- Carries the magnetic flux round the outside of a miniature solenoid, from its fixed pole to the sleeve round its armature.
- Datum: the solenoid's axis.
- Pole below: 3.73 mm across, pressed in. Sleeve above: 4.73 mm, pressed in. Both on the axis.
- Between them sits a bobbin 7.8 mm across, slid in from one side; it takes whatever height is left.
- On that open side, at the bottom, the bobbin's terminal block begins 3.3 mm from the axis.
- Housing: holds the part between two faces 11.6 mm apart, is 8.1 mm wide, and leaves 5.29 mm from the axis on the closed side.
- Flux: about 5 µWb, for a pull of 1 N.
- Dry, −5 to 50 °C outside, warmer at the coil. 280,000 a year.

A flux path open on one side is a U, and 280,000 a year makes it a stamping: mild steel DC01, which is magnetically soft and cheap, zinc coated against rust.

One thickness of 0.8 mm serves throughout and leaves 10 mm for the bobbin. The web is 7.8 mm wide, so it carries 5 µWb / 6.24 mm² = 0.8 T, well below saturation.

The web's inner face lies 4.4 mm from the axis and clears the bobbin by 0.5 mm. Its outer face, at 5.2 mm, still fits the housing. The inside bend radius is 0.5 mm.

The legs have holes of 3.7 and 4.7 mm, which gives both pressed parts 0.03 mm of interference and a close magnetic joint. The lower leg ends 3.1 mm from the axis, 0.2 mm short of the terminal block. The upper leg has no such neighbour and runs on to 3.9 mm, the bobbin's edge.

CAD program (CadQuery, mm):

```python
"""Yoke."""

import cadquery as cq

FLOOR_H = 1.2
YOKE_T = 0.8
YOKE_R = 0.5
YOKE_TOP = 12.8
YOKE_WEB = 4.4
YOKE_LEGS = (3.1, 3.9)
COIL_D = 7.8
SPIGOT = 4.7
POLE_D = 3.7

yoke = (
    cq.Workplane("YZ")
    .polyline([
        (-YOKE_LEGS[0], FLOOR_H),
        (YOKE_WEB + YOKE_T, FLOOR_H),
        (YOKE_WEB + YOKE_T, YOKE_TOP),
        (-YOKE_LEGS[1], YOKE_TOP),
        (-YOKE_LEGS[1], YOKE_TOP - YOKE_T),
        (YOKE_WEB, YOKE_TOP - YOKE_T),
        (YOKE_WEB, FLOOR_H + YOKE_T),
        (-YOKE_LEGS[0], FLOOR_H + YOKE_T),
    ])
    .close()
    .extrude(COIL_D / 2, both=True)
)
yoke = yoke.edges("|X").edges(">>Y[-2]").fillet(YOKE_R)
yoke = yoke.edges("|X").edges(">Y").fillet(YOKE_R + YOKE_T)

for z, d in zip((FLOOR_H, YOKE_TOP - YOKE_T), (POLE_D, SPIGOT)):
    yoke = yoke.cut(cq.Workplane("XY", origin=(0, 0, z - 1)).circle(d / 2).extrude(3))

result = yoke
```
